Rear end of a servo motor: it carries bearing, brake, resolver and connectors. Datum: joint face to the housing, and axis; stations run rearward.

- Housing: bore 101 H7 x 6.5, O-ring, 3 mm dowel at (0, −55.5). Cross section 120 by 72.
- M5 tie screws at (50, 28) and quarter turns, sealing washers 10.
- Bearing 47 x 14, 21 to 35. An 82 mm brake, face at 19, clamps its outer ring with 10 kN; four M5 on a 70 circle, diagonal.
- Resolver 52 from 38, collar 56 from 40 to 42; clamp with four M3 on a 64 circle.
- Cover at 45, on a gasket pressed to 0.8: spigot 98.9, M5 at (53, −30) and quarter turns.
- Top, 62 above the axis: two connectors at ±15, station 16, each 16 bore, four M3 on a 20 square. Leads pass rearward.
- Left arm: lead tray, y −18 to 10, radii 41 to 47.
- M4 earth screw inside; M5 for an earth strap in the top flat, 60 above the axis, at x 22, station 37.5.
- 151 N radial, 270 N axial, 15 N m; 125 °C, IP64. Yearly: 8,000.

So many seats, bosses and openings in one body call for a pressure die casting. A380 fills 3 to 4 mm walls, and 0.5 mm of stock is left for turning and milling. The die parts 27 mm behind the joint face, and a slide forms the connector pad with its holes.

A bulkhead 4.7 mm thick carries the bearing hub. Its front lies at 19.3 mm, so the brake stands 0.3 mm clear and presses on the bearing alone. The lip behind the ring is 2.7 mm thick; 10 kN shears it with 10,000 / (π × 47 × 2.7) = 25 MPa.

Two windows are cored through the bulkhead, one under the connectors and one in the left arm, each 44 mm wide at its outer part. The resolver's bore is turned from behind, in line with the cover's 99 mm register. Cover threads are blind, so they do not leak. Core pins from the front hollow the columns under them, which keeps the metal even in thickness.

The part in CadQuery (millimetres):

```python
"""Rear shield.

Z = 0 is the joint face and Z points forward, so stations rearward of it are negative here.
Y points up to the connectors, and the left arm lies at -X.
Only HOUSING_AT, REAR_BEARING_AT, RESOLVER_AT and CLAMP_AT are measured from the motor's front flange.
"""

import math
import cadquery as cq

SIDE = 120
ARM = 72
NOTCH_R = 6
HALF = SIDE / 2
FRONT_L, HOUSING_L, REAR_L = 24, 159, 45
HOUSING_AT = -FRONT_L - HOUSING_L
WALL, TIP_WALL, STOCK, ROOT_R = 3, 4, 0.5, 1.5  # thinnest wall, wall behind the flats, machining stock and inside corners
DRAFT_OUT, DRAFT_IN, DRAFT_DEEP = 1, 2.5, 1.6
POCKET_SPAN, POCKET_FROM, POCKET_DEPTH, POCKET_R, FLOOR_R = (-31.5, 23), 51.5, 19, 1.8, 0.8  # cored in the joint face of an arm, beside the tie screw
CORNER_POCKET, CORNER_WALL, DOWEL_LAND = (-32.5, -24.5), 6.5, 3  # in an arm that has a window, and half the web that holds the dowel
THREAD_CORE, SIDE_PIN, SIDE_CORE = (4.1, 13), (43.7, 31), (4.6, 16)  # the lead of an M5 thread, and the pin between a tie screw and the notch
LEAD = 0.5  # lead-in chamfers
REGISTER_D = 101
SPIGOT_L = 6
SPIGOT_BORE = 94
SPIGOT_D, SPIGOT_MOUTH = REGISTER_D - 0.04, SPIGOT_BORE + 1.2
GLAND_DEPTH = 1.15
GLAND_W = 2.1
GLAND_AT = 2
TIE = (50, 28)
TIE_HOLE = 5.5
COVER_SCREW = (53, -30)
DOWEL = (0, -55.5)
DOWEL_D = 3
DOWEL_DEPTH = 4.1
TAP_DRILL = {3: 2.5, 4: 3.3, 5: 4.2, 6: 5}
FLANGE_D = 159
REAR_PARTING, REAR_EDGE_R = -27, 4
BULKHEAD_FRONT, BULKHEAD_BACK = -19.3, -24
SEAT_D, SEAT_AT = 10.5, -23.5  # faced seats of the screws
REAR_HUB_D, REAR_LIP_D, REAR_LIP_T, CLAMP_BOSS_D = 62, 41, 3, 8
WINDOW, WINDOW_FLOOR, GUARD_ANGLE = [(22, 54.4, 2), (22, 30, 3), (14, 30, 3), (6.5, 33, 2), (4, 38.5, 2)], -5, 180  # one half
COVER_BOSS_D, COVER_THREAD = 10, 13
COLUMN_PIN, COLUMN_CORE, HUB_PIN_R, HUB_CORE = (52.3, -29), (6.4, 26.5), 29.2, (5, 12.5)  # cored from the front, under the bosses of cover and clamp screws
EARTH_CORE, EARTH_LEAD = (6, 3.5), (3.2, 8)
COVER_REGISTER_D = 99
EARTH_R, EARTH_ANGLE, EARTH_TOP, EARTH_THREAD, EARTH_SEAT = 42, 15, -35, 8.5, 14
BONDING, BONDING_THREAD, BONDING_BOSS = (22, -37.5), 5.8, (18, 51.1)  # blind M5 in the top flat, for an earth strap
PAD_Y, PAD_W, PAD_L = 62, 59, 28
PAD_INSIDE = 54.7  # inner face of the wall under the pad
PORT_Z, PORT_X, FOOT_PITCH = -16, 15, 20
PORT_D, PORT_DEPTH, PAD_THREAD = 16, 14, 5.3
REAR_BEARING = (20, 47, 14)
REAR_BEARING_AT = -218
BRAKE_D = 82
BRAKE_PCD = 70
SPACER_T = 1.5
RESOLVER_AT = REAR_BEARING_AT - 2 * SPACER_T
RESOLVER_D = 52
COLLAR_D, COLLAR_FROM, COLLAR_T = 56, 2, 2
CLAMP_AT = RESOLVER_AT - COLLAR_FROM - COLLAR_T
CLAMP_PCD = 64
CLAMP_THREAD = 7.5
CLAMP_SPRING = 0.25  # the screws dish the clamp by this much, until its rim lies on the hub
HUB_TOP = CLAMP_AT - HOUSING_AT + CLAMP_SPRING


def lean(depth, angle):
    return abs(depth) * math.tan(math.radians(angle))


def polar(radius, angle):
    return radius * math.cos(math.radians(angle)), radius * math.sin(math.radians(angle))


def four(point):
    """A point and its three fellows, a quarter turn apart."""
    x, y = point
    return [(x, y), (-y, x), (-x, -y), (y, -x)]


TIES, COVER_SCREWS = four(TIE), four(COVER_SCREW)
BRAKE_SCREWS = four(polar(BRAKE_PCD / 2, 45))
CLAMP_SCREWS = four((CLAMP_PCD / 2, 0))
EARTH = polar(EARTH_R, EARTH_ANGLE)
FOOT_HOLES = four((FOOT_PITCH / 2, FOOT_PITCH / 2))
PAD, PORTS = cq.Plane((0, PAD_Y, 0), (1, 0, 0), (0, 1, 0)), [(side * PORT_X, -PORT_Z) for side in (-1, 1)]
PAD_HOLES = [(u + x, v + y) for u, v in PORTS for x, y in FOOT_HOLES]


def outline(corners):
    """A sketch through corners (u, v), or (u, v, radius) where they are rounded."""
    points = [c[:2] for c in corners]
    sketch = cq.Sketch().polygon([*points, points[0]]).reset()
    for corner in corners:
        if len(corner) > 2:
            u, v, radius = corner
            sketch = sketch.vertices(cq.selectors.NearestToPointSelector((u, v, 0))).fillet(radius).reset()
    return sketch


def lofted(*levels):
    """A drafted body through outlines, each given as (z, corners)."""
    sketches = [outline(corners).moved(cq.Location((0, 0, z))) for z, corners in levels]
    return cq.Workplane("XY").placeSketch(*sketches).loft(ruled=True)


def section(*corners):
    """A half section (radius, z), revolved about Z."""
    return cq.Workplane("XZ").placeSketch(outline(corners)).revolve(360, (0, 0, 0), (0, 1, 0))


def ring_section(bore, outside, z0, z1):
    return section((bore / 2, z0), (outside / 2, z0), (outside / 2, z1), (bore / 2, z1))


def all_round(quarter):
    """The rounded corners of one quarter, and the same in the other three."""
    return [(*four(p)[k], r) for k in range(4) for p, r in quarter]


def cross_corners(inset=0):
    """The cross-shaped outline of the shield."""
    tip, side, edge_r = HALF - inset, ARM / 2 - inset, REAR_EDGE_R - inset
    return all_round([((tip, side), edge_r), ((side, side), NOTCH_R + inset), ((side, tip), edge_r)])


def pad_corners(inset=0):
    """The outline of the pad as cast, rooted in the top arm."""
    side, top = PAD_W / 2 + 0.3 - inset, PAD_Y + 1.5 * STOCK
    return [(-side, top - 6 + inset), (side, top - 6 + inset), (side, top - inset), (-side, top - inset)]


def room_corners(less, root_r, corner_r):
    """The inside of the cross, with the boss of a cover screw in one corner of each arm, smaller by less all round."""
    tip, side, boss = HALF - TIP_WALL - less, ARM / 2 - WALL - less, COVER_BOSS_D / 2 + less
    x, y = COVER_SCREW[0] - boss, COVER_SCREW[1] + boss
    return all_round([((x, -side), corner_r - less), ((x, y), 2.6 + less), ((tip, y), corner_r - less), ((tip, side), corner_r - less), ((side, side), root_r + less)])


def hole(d, depth, drill=None):
    """A blind hole that goes down from z = 0; a tapped one runs on at the size of its drill."""
    if drill is None:
        return section((0, 1), (d / 2, 1), (d / 2, -depth), (0, -depth - lean(d / 2, 20)))
    end = depth + 2 * (d - drill)
    return section((0, 1), (d / 2, 1), (d / 2, -depth), (drill / 2, -depth), (drill / 2, -end), (0, -end - lean(drill / 2, 20)))


def from_front(points, z, tool, plane="XY"):
    """Copies of a tool at points of a plane, z above it."""
    shape = tool.translate((0, 0, z)).val()
    return cq.Workplane(plane).pushPoints(points).eachpoint(lambda loc: shape.moved(loc), True)


def from_behind(points, z, tool):
    return from_front(points, z, tool.rotate((0, 0, 0), (1, 0, 0), 180))


def spigot_stock():
    """All that the lathe takes off round the spigot and the joint face."""
    inner, r, outer, beyond = SPIGOT_BORE / 2 - 1, SPIGOT_D / 2, FLANGE_D / 2 - 6, SPIGOT_L + 2
    return section((inner, SPIGOT_L), (r - 0.4, SPIGOT_L), (r, SPIGOT_L - 1), (r, 0), (outer, 0), (outer, beyond), (inner, beyond))


def gland():
    """The groove for the O-ring of the spigot."""
    return ring_section(REGISTER_D - 2 * GLAND_DEPTH, REGISTER_D + 1, GLAND_AT, GLAND_AT + GLAND_W)


def bored(contour):
    """All that lies between a bore's contour and the axis."""
    return section(*contour, (0, contour[-1][1]), (0, contour[0][1]))


def beside_spigot():
    """The room round the spigot as cast, with stock, draft and a round root."""
    r, end = SPIGOT_D / 2 + STOCK / 2, SPIGOT_L + 2 * STOCK
    return section((r + lean(SPIGOT_L + STOCK, DRAFT_IN), STOCK, 0.8), (r, end), (FLANGE_D, end), (FLANGE_D, STOCK))


def arm_hollow(y0, y1, inside, wall, corner_r):
    """A hollow in the arm that points along X, between a round wall and the outer one."""
    x = HALF - wall
    low, middle, high = [(math.sqrt(inside**2 - y**2), y) for y in (y0, (y0 + y1) / 2, y1)]
    return (
        cq.Sketch()
        .segment(low, (x, y0))
        .segment((x, y0), (x, y1))
        .segment((x, y1), high)
        .arc(high, middle, low)
        .assemble()
        .reset()
        .vertices()
        .fillet(corner_r)
        .reset()
    )


def pockets(depth, windows=()):
    """The cores that lighten the arms from the joint face. The lower arm keeps a web for the dowel, and an arm with a window has room for a small one only."""
    cores = cq.Workplane("XY")
    for angle in range(0, 360, 90):
        spans = [CORNER_POCKET] if angle in windows else [(POCKET_SPAN[0], -DOWEL_LAND), (DOWEL_LAND, POCKET_SPAN[1])] if angle == 270 else [POCKET_SPAN]
        for span in spans:
            core = (
                cq.Workplane("XY", origin=(0, 0, -2 * STOCK))
                .placeSketch(arm_hollow(*span, POCKET_FROM, CORNER_WALL if angle in windows else TIP_WALL - STOCK, POCKET_R))
                .extrude(depth + 2 * STOCK, taper=DRAFT_IN)
                .faces(">Z")
                .edges()
                .fillet(FLOOR_R)
            )
            cores.add(core.rotate((0, 0, 0), (0, 0, 1), angle).mirror("XY"))
    return cores


def core_pins(points, face, way, d, depth, plane="XY"):
    """The pins that core blind holes and the leads of drilled ones; the shorter a pin, the more draft it has."""
    draft = 10 / math.sqrt(depth)
    start, end, tip = face - way * STOCK, face + way * depth, d / 2 - lean(depth + STOCK, draft)
    back = start - way * 2 * STOCK
    return from_front(points, 0, section((0, back), (d / 2, back), (d / 2, start), (tip, end), (0, end)), plane)


SEAT_FLOOR = REAR_BEARING_AT - HOUSING_AT
LIP_BACK = SEAT_FLOOR - REAR_LIP_T
COLLAR_SEAT = LIP_BACK - COLLAR_FROM
REAR_SEAT_R = REAR_BEARING[1] / 2
REAR_BORE = [(BRAKE_D / 2 + 1, BULKHEAD_FRONT + 1.5 * STOCK), (BRAKE_D / 2 + 1, BULKHEAD_FRONT), (REAR_SEAT_R + 0.3, BULKHEAD_FRONT), (REAR_SEAT_R, BULKHEAD_FRONT - 0.3),
             (REAR_SEAT_R, SEAT_FLOOR), (REAR_LIP_D / 2, SEAT_FLOOR), (REAR_LIP_D / 2, LIP_BACK - 2 * STOCK)]
RESOLVER_SEAT = [(COVER_REGISTER_D / 2 + LEAD, -REAR_L), (COVER_REGISTER_D / 2, -REAR_L + LEAD), (COVER_REGISTER_D / 2, HUB_TOP), (COLLAR_D / 2 + 0.8, HUB_TOP), (COLLAR_D / 2 + 0.8, COLLAR_SEAT),
                 (RESOLVER_D / 2 + 0.32, COLLAR_SEAT), (RESOLVER_D / 2 + 0.02, COLLAR_SEAT + 0.3), (RESOLVER_D / 2 + 0.02, LIP_BACK + 0.3), (REAR_LIP_D / 2 - 0.5, LIP_BACK + 0.3)]


def top_wall():
    """The thicker wall under the pad and the boss for the earth strap; both run on to the floor of the window."""
    (x, y), top, half = BONDING_BOSS, 1 - REAR_L, WINDOW[0][0]
    end = WINDOW_FLOOR + 1

    def block(x0, x1, y0, r):
        levels = []
        for z in (top, end):
            more = lean(z - top, DRAFT_DEEP)
            left, right, low, high = x0 - more, x1 + more, y0 - more, HALF - 2 + more
            levels.append((z, [(left, low, r + more), (right, low), (right, high), (left, high)]))
        return lofted(*levels)

    return block(-half, half, PAD_INSIDE, 1).union(block(x, -COVER_SCREW[1], y, 2))


def window():
    """The core of a window, from behind the bulkhead to its floor."""
    start = BULKHEAD_BACK - 2
    return (
        cq.Workplane("XY", origin=(0, 0, start))
        .placeSketch(outline([*WINDOW[::-1], *[(-x, y, r) for x, y, r in WINDOW]]))
        .extrude(WINDOW_FLOOR - start, taper=DRAFT_DEEP)
        .faces(">Z")
        .edges()
        .fillet(FLOOR_R)
    )


def boss(points, r, top):
    """Drafted bosses that stand on the back of the bulkhead."""
    root = BULKHEAD_BACK + 1
    return from_front(points, 0, section((0, top), (r, top), (r + lean(root - top, DRAFT_IN), root), (0, root)))


def rear_casting():
    """The outer form of the casting, less the cores of the front die and of the rear one, which meet in the windows, and the pins of the slide that forms the pad."""
    back, web, top = -REAR_L - STOCK, LIP_BACK - STOCK / 2, HUB_TOP - STOCK
    front_end, pad_back, pad_front = SPIGOT_L + STOCK, PORT_Z - PAD_L / 2, PORT_Z + PAD_L / 2
    outer = (
        lofted(
            (back, cross_corners(lean(REAR_PARTING - back, 1.2 * DRAFT_OUT))),
            (REAR_PARTING, cross_corners()),
            (front_end, cross_corners(lean(front_end - REAR_PARTING, DRAFT_OUT))),
        )
        .union(
            lofted(
                (pad_back, pad_corners(lean(REAR_PARTING - pad_back, 3 * DRAFT_OUT))),
                (REAR_PARTING, pad_corners()),
                (pad_front, pad_corners(lean(pad_front - REAR_PARTING, DRAFT_OUT))),
            )
        )
        .cut(beside_spigot())
        .cut(pockets(POCKET_DEPTH, (90, GUARD_ANGLE)))
        .cut(core_pins(TIES, 0, -1, TIE_HOLE - STOCK, -BULKHEAD_BACK))
        .cut(core_pins(four(SIDE_PIN), 0, -1, *SIDE_CORE))
        .cut(core_pins(four(COLUMN_PIN), 0, -1, *COLUMN_CORE))
        .cut(core_pins(COVER_SCREWS, -REAR_L, 1, *THREAD_CORE))
    )

    end, mouth, floor, seat, lip = SPIGOT_L + 2, SPIGOT_MOUTH / 2, BULKHEAD_FRONT + STOCK, REAR_SEAT_R - STOCK / 2, REAR_LIP_D / 2 - STOCK
    front = (
        section((0, end), (mouth, end), (mouth - lean(end - floor, DRAFT_IN), floor, ROOT_R), (seat, floor), (seat - lean(floor - SEAT_FLOOR, DRAFT_IN), SEAT_FLOOR + STOCK, 0.8),
                (lip, SEAT_FLOOR + STOCK), (lip - 0.3, web), (0, web))
        .union(core_pins(four((HUB_PIN_R, 0)), floor, -1, *HUB_CORE))
        .union(core_pins([EARTH], floor, -1, *EARTH_CORE))
    )

    floor, root = BULKHEAD_BACK, REAR_HUB_D / 2 + lean(top - BULKHEAD_BACK, DRAFT_IN)
    collar, seat = COLLAR_D / 2 + STOCK, RESOLVER_D / 2 - STOCK
    rear = (
        lofted(*[(z, room_corners(0.5 + lean(z - back, DRAFT_IN), 4, 5.2)) for z in (back, BULKHEAD_BACK)])
        .faces(">Z")
        .edges()
        .fillet(ROOT_R)
        .cut(section((0, floor + 1), (root + 3, floor + 1), (root + 3, floor), (root, floor, 0.8), (REAR_HUB_D / 2, top), (0, top)))
        .cut(boss(CLAMP_SCREWS, CLAMP_BOSS_D / 2, top))
        .cut(boss([EARTH], SEAT_D / 2 - STOCK, EARTH_TOP - STOCK))
        .union(window())
        .union(window().rotate((0, 0, 0), (0, 0, 1), GUARD_ANGLE - 90))
        .cut(top_wall())
        .union(section((0, back), (collar, back), (collar - 0.4, COLLAR_SEAT - STOCK), (seat, COLLAR_SEAT - STOCK), (seat - 0.2, web, 0.8), (0, web)))
        .union(core_pins([EARTH], EARTH_TOP - STOCK, 1, *EARTH_LEAD))
    )

    return (
        outer.cut(front)
        .cut(rear)
        .cut(core_pins(PORTS, STOCK, -1, PORT_D - STOCK, PAD_Y - PAD_INSIDE + 4 * STOCK, PAD))
        .cut(core_pins(PAD_HOLES, STOCK, -1, TAP_DRILL[3], PAD_THREAD, PAD))
    )


# spigot, bearing seat and resolver seat
shield = (
    rear_casting()
    .cut(spigot_stock())
    .cut(gland())
    .cut(bored(REAR_BORE))
    .cut(bored([(FLANGE_D / 2, -REAR_L - 2), (FLANGE_D / 2, -REAR_L), *RESOLVER_SEAT]))
)

# screws and dowel
screws = cq.Workplane("XY", origin=(0, 0, SEAT_AT)).pushPoints(TIES + BRAKE_SCREWS)
shield = (
    shield.cut(screws.circle(SEAT_D / 2).extrude(-REAR_L))
    .cut(cq.Workplane("XY").pushPoints(TIES + BRAKE_SCREWS).circle(TIE_HOLE / 2).extrude(SIDE, both=True))
    .cut(from_front([DOWEL], 0, hole(DOWEL_D, DOWEL_DEPTH, DOWEL_D - 0.3)))
    .cut(from_behind(COVER_SCREWS, -REAR_L, hole(5, COVER_THREAD, TAP_DRILL[5])))
    .cut(from_behind(CLAMP_SCREWS, HUB_TOP, hole(3, CLAMP_THREAD, TAP_DRILL[3])))
    .cut(cq.Workplane("XY", origin=(0, 0, EARTH_TOP)).pushPoints([EARTH]).circle(EARTH_SEAT / 2).extrude(-REAR_L))
    .cut(from_behind([EARTH], EARTH_TOP, hole(4, EARTH_THREAD, TAP_DRILL[4])))
)

# pad and top flat
shield = (
    shield.cut(cq.Workplane(PAD).box(SIDE, SIDE, 2, centered=(True, True, False)))
    .cut(cq.Workplane(PAD).pushPoints(PORTS).circle(PORT_D / 2).extrude(-PORT_DEPTH))
    .cut(from_front(PAD_HOLES, 0, hole(3, PAD_THREAD, TAP_DRILL[3]), PAD))
    .cut(from_front([(BONDING[0], -BONDING[1])], HALF - PAD_Y, hole(5, BONDING_THREAD, TAP_DRILL[5]), PAD))
)

result = shield
```
